This is the upper arm of a robot that carries 4 kg, less its separate right leg. Positions are in mm from the shoulder axis: x forward, y left, z up. The shoulder gear unit enters from the left: ring 90, output 70 with its face at y = 31, sixteen M3 on a 62 circle. The right face, y = −61, takes a 78 × 10 bearing, the leg (M5 at x, z = ±27, 81 and ±29, 108; 5 mm dowels at ±35, 94) and a stop lug, 10 wide, 50° long and 19.5 deep, sweeping 225° at radius 49 between two pads, which reach 14° from their 3 mm dowels. The elbow gear unit seats at y = 68, z = 250: nose 46, twelve M3 on 74. Its motor, 40 square and 96 long, hangs inward from y = 74 at z = 92.6. A belt cover meets y = 85. A cable bundle, 17 thick, comes in through the bearing, is tied inside the hub and goes out into the right leg. The folded forearm sweeps a radius of 68. Peak torques are 96 N m at the shoulder and 44 N m at the elbow. 1,500 a year.

Hub and left leg are one gravity die casting in A356. Sand cores form the hollow hub, the well for the gear unit and the belt bay, and the bearing seats are milled. With the right leg separate, the elbow can go in from that side before the fork is closed.

The shoulder's output bolts to a web 6 mm thick. Each M3 takes 96 / (0.031 × 16) = 194 N, which friction holds. The stop lug runs in a groove 11 mm wide and 20 mm deep, and 4.5 mm of metal remain between it and the bearing seat. Outside it the hub's wall is thinner, 58 − 54.5 = 3.5 mm, and 2 mm at the bevelled edge.

The elbow motor lies across the hub, where there is room for its length. The leg is then only a 7 mm floor with a 10 mm deep bay for the belt; the seats in it are milled 1 mm deeper, which leaves 6 mm under them. Two scoops of 69.5 mm radius let the folded forearm roll; they also cut up to 1.4 mm into the leg, whose floor is 5.6 mm thick there. The wall under the front one is 3.5 mm thick, where 4.5 is the rule, to clear a corner of the motor.

The part in FreeCAD (millimetres):

```python
"""Arm 2."""

import math

import FreeCAD as App
import Part
from FreeCAD import Vector

UPPER_ARM = 250
J3_AT = (0, UPPER_ARM)
CENTRE = (0, 0)
RANGE = {2: (-160, 65), 3: (-51, 225)}
WALL = 4.5  # castings
STOCK = 1.5  # on cast faces that are machined
DRAFT = math.tan(math.radians(1.1))
LEAD_IN = 0.4
BEVEL = 1.5
PITCH = {4: 0.7, 5: 0.8, 8: 1.25}
CLEAR = {3: 3.4}


class Lobes(list):
    """Circles (u, v, radius), anticlockwise, that a sketch wraps like a belt; a negative radius is a waist."""


def box(u0, u1, v0, v1, r=0):
    return [(u0, v0, r), (u1, v0, r), (u1, v1, r), (u0, v1, r)]


def flipped(points, u=1, v=1):
    return [(p[0] * u, p[1] * v, *p[2:]) for p in points]


def left_right(half):
    return half + flipped(half, u=-1)[::-1]


def up_down(half):
    return half + flipped(half, v=-1)[::-1]


def polar(r, angle, centre=CENTRE):
    return centre[0] + r * math.cos(math.radians(angle)), centre[1] + r * math.sin(math.radians(angle))


def bolt_circle(d, count, centre=CENTRE):
    return [polar(d / 2, (k + 0.5) * 360 / count, centre) for k in range(count)]


def slot(a, b, width):
    return Lobes([(*a, width / 2), (*b, width / 2)])


def arc_slot(r, start, end, width):
    return Lobes([(0, 0, r + width / 2), (*polar(r, end), width / 2), (0, 0, width / 2 - r), (*polar(r, start), width / 2)])


def circles_of(sketch, inset):
    """Centre and signed radius of each corner of a sketch that is drawn inset further in."""
    if isinstance(sketch, Lobes):
        return [(complex(u, v), r - inset) for u, v, r in sketch]
    points = [complex(*p[:2]) for p in sketch]
    if sum((a.conjugate() * b).imag for a, b in zip(points, points[1:] + points[:1])) < 0:
        return circles_of(sketch[::-1], inset)
    circles = []
    for k, (point, corner) in enumerate(zip(points, sketch)):
        come, go = (d / abs(d) for d in (point - points[k - 1], points[(k + 1) % len(points)] - point))
        side = math.copysign(1, (go / come).imag)
        r = side * max(corner[2] - side * inset, 0.5) if corner[2:] and corner[2] else 0
        circles.append((point + 1j * (come + go) / (1 + (go / come).real) * (inset + r), r))
    return circles


def heading(angle):
    """Unit complex number at an angle in radians."""
    return complex(math.cos(angle), math.sin(angle))


def contour(sketch, inset=0):
    """Start, middle, end and signed radius of the arc at each corner, anticlockwise; straight lines join them."""
    circles = circles_of(sketch, inset)
    ways = []
    for (a, ra), (b, rb) in zip(circles, circles[1:] + circles[:1]):
        ways.append((b - a) / abs(b - a) * heading(-math.asin(round((rb - ra) / abs(b - a), 12))))
    arcs = []
    for k, (centre, r) in enumerate(circles):
        bend = ways[k] / ways[k - 1]
        turn = math.atan2(bend.imag, bend.real) % math.copysign(math.tau, r)
        ends = [centre - 1j * r * ways[k - 1] * heading(turn * share) for share in (0, 0.5, 1)]
        arcs.append((*((p.real, p.imag) for p in ends), r))
    return arcs


def spot(axis, level, point=CENTRE):
    u, v = point[:2]
    return Vector(*{"X": (level, u, v), "Y": (u, level, v), "Z": (u, v, level)}[axis[-1]])


def on(face, level, point=CENTRE):
    """A place on the face that looks along "+X", "-Y" and so on; its x points at the point's third number, an angle in that face's sketch."""
    angle = point[2] if len(point) > 2 else 0
    x, z = spot(face, 0, polar(1, angle)), spot(face, int(face[0] + "1"))
    return App.Placement(spot(face, level, point), App.Rotation(x, z.cross(x), z, "ZXY"))


def face_of(axis, level, sketch, inset=0):
    arcs = [[spot(axis, level, p) for p in arc[:3]] for arc in contour(sketch, inset)]
    edges = []
    for (start, middle, end), (after, _, _) in zip(arcs, arcs[1:] + arcs[:1]):
        if (middle - start).Length > 1e-6:
            edges.append(Part.Arc(start, middle, end).toShape())
        if (after - end).Length > 1e-6:
            edges.append(Part.LineSegment(end, after).toShape())
    return Part.Face(Part.Wire(edges))


def pad(axis, sketch, a, b, inset=0):
    """Extrudes a sketch from level a to level b."""
    return face_of(axis, min(a, b), sketch, inset).extrude(spot(axis, abs(b - a)))


def lofted(axis, sketch, rows):
    """Lofts a sketch through rows of (level, inset)."""
    return Part.makeLoft([face_of(axis, level, sketch, inset).OuterWire for level, inset in rows], True, True)


def drafted(axis, sketch, parting, *ends, inset=0):
    """Extrudes a sketch from the parting to one end or both, with draft."""
    return lofted(axis, sketch, [(level, inset + abs(level - parting) * DRAFT) for level in sorted((parting, *ends))])


def rods(axis, points, d, a, b, end_d=None):
    """Cylinders, or cones to end_d, from level a to level b."""
    if end_d is None:
        rod = Part.makeCylinder(d / 2, abs(b - a))
    else:
        rod = Part.makeCone(d / 2, end_d / 2, abs(b - a))
    face = ("+" if b > a else "-") + axis[-1]
    return [rod.transformed(on(face, a, p).toMatrix()) for p in points]


def bosses(axis, points, d, top, foot):
    """Round bosses that widen toward their foot."""
    return rods(axis, points, d, top, foot, d + 3 * DRAFT * abs(top - foot))


def origin_mark(axis, point, a, b):
    """A pip at a joint's seam, which tapers from level a to level b; it lines up with its mate when the joint is at zero."""
    return rods(axis, [point], 4.4, a, b, end_d=2.4)


def turned(profile):
    """Revolves a sketch of (radius, z) about z."""
    return face_of("Y", 0, profile).revolve(Vector(0, 0, 0), Vector(0, 0, 1), 360)


def machine(shape, cuts):
    """Takes each cut, a solid or a list of solids, off the shape in turn."""
    for cut in cuts:
        shape = shape.cut(cut)
    return shape


DRILL_POINT = math.tan(math.radians(20)) / 2


def bored(face, top, points, profile):
    hole = turned(profile)
    return [hole.transformed(on(face, top, p).toMatrix()) for p in points]


def recess(face, top, floor, points, d):
    return rods(face, points, d, top, floor)


def seat(face, top, floor, points, d):
    r, depth = d / 2, abs(top - floor)
    return bored(face, top, points, [(0, 0), (r + LEAD_IN, 0), (r, -LEAD_IN), (r, -depth), (0, -depth)])


def drilled(face, top, floor, points, d):
    depth = abs(top - floor)
    return bored(face, top, points, [(0, 0), (d / 2, 0), (d / 2, -depth), (0, -depth - d * DRILL_POINT)])


def piloted(face, top, floor, points, d, pilot, past):
    """Holes whose pilot drill goes past the floor at its full size."""
    r, depth = d / 2, abs(top - floor)
    return bored(face, top, points, [(0, 0), (r, 0), (r, -depth), (pilot / 2, -depth), (pilot / 2, -depth - past),
                                     (0, -depth - past - pilot * DRILL_POINT)])


def reamed(face, top, floor, points, d):
    return piloted(face, top, floor, points, d, d - 0.2, 1)


def tapped(face, top, floor, points, d):
    return piloted(face, top, floor, points, d, round(d - PITCH[d], 2), 2 * PITCH[d])


# Reducers: diameters and lengths, and (pitch circle, count) of their screws
J2_RING, J2_THICK, J2_OUTPUT_D, J2_LENGTH, J2_DRIVEN = 90, 17, 70, 32, (62, 16)
J3_NOSE, J3_FIXED = 46, (74, 12)
BELT_PITCH = 3
MODULE = BELT_PITCH / math.pi


def centres(driver, driven, teeth):
    """Distance between the pulleys of a joint, from the length of its belt."""
    free = BELT_PITCH * (teeth - (driver + driven) / 2) / 4
    return round(free + math.sqrt(free ** 2 - ((driven - driver) * MODULE) ** 2 / 8), 1)


J3_PLATE_OUTLINE = up_down([(35, 6, 5), (21, 21, 5), (2, 34, 5), (-10, 34, 5), (-21, 20, 5)])
J3_PLATE_SLOTS = [(28, 0), (-4, 28), (-4, -28)]


def seen(place, points):
    """Points of a placed piece's own sketch, in a link's sketch across Y."""
    spots = [place.multVec(Vector(p[0], p[1], 0)) for p in points]
    return [(round(s.x, 3), round(s.z, 3), *p[2:]) for s, p in zip(spots, points)]


RIM = 85
ARM1_HALF = 63
LEAN = 38  # degrees from x up to the middle of the shoulder's stop lug, with the arm upright
BEARING_OUTSIDE, BEARING_WIDTH = 78, 10  # 6812
STOP_RADIUS, STOP_SPAN, STOP_WIDTH, STOP_DEPTH, STOP_PAD = 49, 50, 10, 20, 14
OVERRUN, STOP_TRAVEL = 0.5, 4.5  # degrees past a range at which the lug meets the pad, and for which the links stay clear with J4 at 0
LUG_PLAY = 0.5
PAD_DOWEL_SEAT = 4


def groove_ends():
    """Angles of the centres of a stop groove's round ends."""
    past = STOP_SPAN / 2 + OVERRUN + STOP_PAD
    return LEAN - RANGE[2][1] - past, LEAN - RANGE[2][0] + past


def stop_groove():
    return arc_slot(STOP_RADIUS, *groove_ends(), STOP_WIDTH + 2 * LUG_PLAY)


def pad_dowels():
    return [polar(STOP_RADIUS, end) for end in groove_ends()]


def motor_window(frame):
    half = frame / 2
    return box(-half - 3.5, half + 2.5, -half - 1.5, half + 1.5, 7)


def grown(sketch, by, r):
    """The corners of a sketch moved out, with one fillet radius."""
    return [(*arc[0], r) for arc in contour([p[:2] for p in sketch], -by)]


def bay(outline, screws, floor, pads=()):
    """The room under a side cover, less its screw bosses and its pads (sketch, level)."""
    room = drafted("Y", outline, RIM + 3, floor, inset=WALL)
    room = room.cut(bosses("Y", screws, 11, RIM + 3, floor))
    return machine(room, [drafted("Y", sketch, floor, level) for sketch, level in pads])


HUB_HALF = 61
LEG_INSIDE = 68
LEG_BAY = 74
LEG_EDGE = [(14, 115, 35), (446, 190, -400)]
LEG = Lobes([(0, 100.6, 40), (13, 98, 35), *LEG_EDGE, (*J3_AT, 48), *flipped(LEG_EDGE, u=-1)[::-1], (-13, 98, 35)])
HUB = Lobes([(0, 0, 58), (249, 106, -200), *LEG[2:-1], (-68.5, 66, -20)])
CROTCH = 130
ARM2_FRONT = [(-HUB_HALF - 2.5, -70), (RIM + 2.5, -70), (RIM + 2.5, 310), (LEG_INSIDE - 2.2, 310),
              (LEG_INSIDE - 2.2, 190, 60), (62, 142, 20), (40, CROTCH, 30), (-40, CROTCH, 30), (-HUB_HALF - 2.5, 143)]
SCOOP_RADIUS = 69.5
FRONT_SCOOP_WALL = 3.5  # leaves room for the corner of the J3 motor
HUMP_RELIEF = (50, 5, 60, FRONT_SCOOP_WALL)  # breaks the front scoop's upper edge
SCOOPS = [(SCOOP_RADIUS, 8.5, 39, FRONT_SCOOP_WALL), HUMP_RELIEF, (SCOOP_RADIUS, -13, -40, WALL)]
SCOOP_RUN_OUT = (30, 12, 4)  # in the legs: its start beyond the crotch, its length, and what comes off the radius
LEG_SCREWS = [(side * 42, z, 90 - side * 90) for side in (1, -1) for z in (CROTCH, UPPER_ARM)]
J3_MOTOR = on("+Y", LEG_BAY, (0, UPPER_ARM - centres(30, 42, 141), 90))
MEMBER2_SCREWS, MEMBER2_DOWELS = left_right([(27, 81), (29, 108)]), left_right([(35, 94)])
MEMBER2_WINDOW = box(-18, 18, 74, 122, 10)
FRONT_THREAD = (79, 106)
J2_LIMIT_HOLES = left_right([(41, 63)])
TIE_BAR_X, TIE_BAR = 10.5, [(-25, 65), (-43, 77)]  # a bridge cast on the hub's front wall; the harness is tied along its slope
WEB = 6  # under the output screws of J2, the shoulder
J2_OUTPUT = ARM1_HALF - J2_LENGTH
J2_STEP = J2_OUTPUT + J2_LENGTH - J2_THICK - 2


def scoop(with_wall=False):
    start, length, taper = SCOOP_RUN_OUT
    tools = []
    for radius, x, angle, wall in SCOOPS:
        r = radius + wall if with_wall else radius
        profile = [(0, -200), (r, -200), (r, start), (r - taper, start + length), (0, start + length)]
        tilt = App.Placement(Vector(x, 0, CROTCH), App.Rotation(Vector(0, 1, 0), -angle))
        shift = App.Placement(Vector(math.copysign(radius, x), 0, 0), App.Rotation(Vector(0, 0, 1), 180 if x < 0 else 0))
        tools.append(turned(profile).transformed((tilt * shift).toMatrix()))
    return tools


def forearm_relief(grow=0):
    """Where the forearm's lower edges dip into the crotch when J3 is folded down into its stop."""
    room = pad("X", left_right([(49, -47), (57, -37), (57, -15)]), 80, 180, inset=-grow)
    place = App.Placement(Vector(0, 0, UPPER_ARM), App.Rotation(Vector(0, 1, 0), STOP_TRAVEL - RANGE[3][0]))
    return room.transformed(place.toMatrix())


def thread_boss(side, thread):
    """The pad in a leg's bay that keeps a thread in its front or rear wall blind"""
    return slot((side * 42, thread[1]), (side * 50, thread[1]), 9), RIM - 1


def groove_metal(half):
    """Keeps a link's room off its stop groove, and off the abutment between the groove's ends."""
    side = STOP_WIDTH / 2 + LUG_PLAY + WALL
    ring = turned(box(STOP_RADIUS - side, STOP_RADIUS + side, 0, STOP_DEPTH + PAD_DOWEL_SEAT + 3))
    return ring.transformed(on("+Y", -half).toMatrix())


def reducer_well(face, output, grow):
    """The stepped well that a link has round its reducer, grow larger all round."""
    wide, = rods("Y", [CENTRE], J2_RING + 3 + 2 * grow, J2_STEP - grow, face)
    deep, = rods("Y", [CENTRE], J2_OUTPUT_D + 2 * grow, output - grow * (WEB + 1) / WALL, face)
    return wide.fuse(deep).removeSplitter()


def arm2_room():
    room = pad("Y", HUB, 9 - HUB_HALF, HUB_HALF - 5, inset=WALL)
    room = room.fuse(pad("Y", box(-42, 42, 68, 124, 26), 0, LEG_BAY - 8)).removeSplitter()
    room = machine(room, [
        pad("Z", box(-70, 70, -70, 90), CROTCH - 5, 310),
        *scoop(with_wall=True),
        forearm_relief(WALL),
        reducer_well(HUB_HALF, J2_OUTPUT, WALL),
        rods("Y", [CENTRE], 89, -HUB_HALF, 15 - HUB_HALF),
        groove_metal(HUB_HALF),
        rods("Y", J2_LIMIT_HOLES, 16, 39, HUB_HALF),
        rods("X", TIE_BAR, 8, TIE_BAR_X - 3, 60),
        pad("X", slot(*TIE_BAR, 8), TIE_BAR_X - 3, TIE_BAR_X + 3),
    ])
    for more in (
        *rods("Y", [CENTRE], J2_DRIVEN[0] + 4, -70, 0),
        pad("Y", MEMBER2_WINDOW, -70, -50),
        pad("Y", seen(J3_MOTOR, motor_window(40)), 50, LEG_BAY + 2),
        bay(LEG, LEG_SCREWS, LEG_BAY + 1, [thread_boss(1, FRONT_THREAD)]),
    ):
        room = room.fuse(more)
    return room.removeSplitter()


def arm2_casting():
    casting = pad("Y", HUB, -HUB_HALF - 3, HUB_HALF + 2)
    casting = casting.makeChamfer(BEVEL + 3, [edge for edge in casting.Edges if edge.BoundBox.YLength < 0.01])
    casting = casting.fuse(pad("Y", LEG, -70, 4 - HUB_HALF)).removeSplitter()
    casting = casting.common(pad("Z", [(-70, -80), (70, -80), (70, HUB_HALF - 70 * DRAFT), (0, HUB_HALF),
                                       (-70, HUB_HALF - 70 * DRAFT)], -70, 160))
    casting = casting.fuse(pad("Y", LEG, HUB_HALF - 4, RIM + 4)).removeSplitter()
    casting = casting.common(drafted("X", ARM2_FRONT, 0, -60, 60))
    casting = casting.fuse(origin_mark("Y", (57.3, 0, 180), -HUB_HALF - 1, 7 - HUB_HALF)).removeSplitter()
    return machine(casting, [
        *scoop(),
        forearm_relief(),
        reducer_well(HUB_HALF + 1, J2_OUTPUT, -STOCK),
        arm2_room(),
    ])


GROOVE_FLOOR = STOP_DEPTH - HUB_HALF
ARM2_CUTS = [
    # right face of the hub
    pad("-Y", box(-60, 60, -60, 148), -HUB_HALF - 3, -HUB_HALF),
    # inside of the leg
    pad("-Y", box(-50, 50, 185, 300), LEG_INSIDE - 3, LEG_INSIDE),
    # rim of the belt bay
    pad("+Y", box(-52, 52, 58, 300), RIM + 3, RIM),
    # seat of the far bearing
    seat("-Y", -HUB_HALF, BEARING_WIDTH + 1 - HUB_HALF, [CENTRE], BEARING_OUTSIDE),
    # way to the output screws
    recess("-Y", BEARING_WIDTH + 1 - HUB_HALF, 16 - HUB_HALF, [CENTRE], J2_DRIVEN[0] + 7),
    # seat of the output screws
    recess("-Y", J2_OUTPUT - WEB - 2, J2_OUTPUT - WEB, [CENTRE], J2_DRIVEN[0] + 6.5),
    # stop groove
    pad("-Y", stop_groove(), -HUB_HALF, GROOVE_FLOOR),
    # dowels of the stop pads
    reamed("-Y", GROOVE_FLOOR, GROOVE_FLOOR + PAD_DOWEL_SEAT, pad_dowels(), 3),
    # room for the reducer
    recess("+Y", HUB_HALF, J2_STEP, [CENTRE], J2_RING + 3),
    # pilot of the reducer
    seat("+Y", J2_STEP, J2_OUTPUT, [CENTRE], J2_OUTPUT_D),
    # output screws
    drilled("+Y", J2_OUTPUT, J2_OUTPUT - WEB - 1, bolt_circle(*J2_DRIVEN), CLEAR[3]),
    # side member screws
    tapped("-Y", -HUB_HALF, 11 - HUB_HALF, MEMBER2_SCREWS, 5),
    # side member dowels
    reamed("-Y", -HUB_HALF, 6 - HUB_HALF, MEMBER2_DOWELS, 5),
    # floor under the pulley
    recess("+Y", LEG_BAY + 1, LEG_BAY, [J3_AT], 64),
    # seats of the reducer screws
    recess("+Y", RIM, LEG_BAY, bolt_circle(*J3_FIXED, J3_AT), 6.5),
    # seat of the motor plate
    pad("+Y", seen(J3_MOTOR, grown(J3_PLATE_OUTLINE, 1.5, 7)), RIM, LEG_BAY),
    # pilot of the J3 reducer
    seat("+Y", LEG_BAY, LEG_INSIDE - 1, [J3_AT], J3_NOSE),
    # reducer screws
    drilled("+Y", LEG_BAY, LEG_INSIDE - 1, bolt_circle(*J3_FIXED, J3_AT), CLEAR[3]),
    # motor plate screws
    tapped("+Y", LEG_BAY, LEG_BAY - 13, seen(J3_MOTOR, J3_PLATE_SLOTS), 4),
    # cover screws
    tapped("+Y", RIM, RIM - 8, LEG_SCREWS, 4),
    # threads for range stops
    tapped("+Y", HUB_HALF, 45, J2_LIMIT_HOLES, 8),
    # front thread
    tapped("+X", 49, 42, [FRONT_THREAD], 4),
]
blank = arm2_casting()

result = machine(blank, ARM2_CUTS).removeSplitter()
Part.show(result)
```
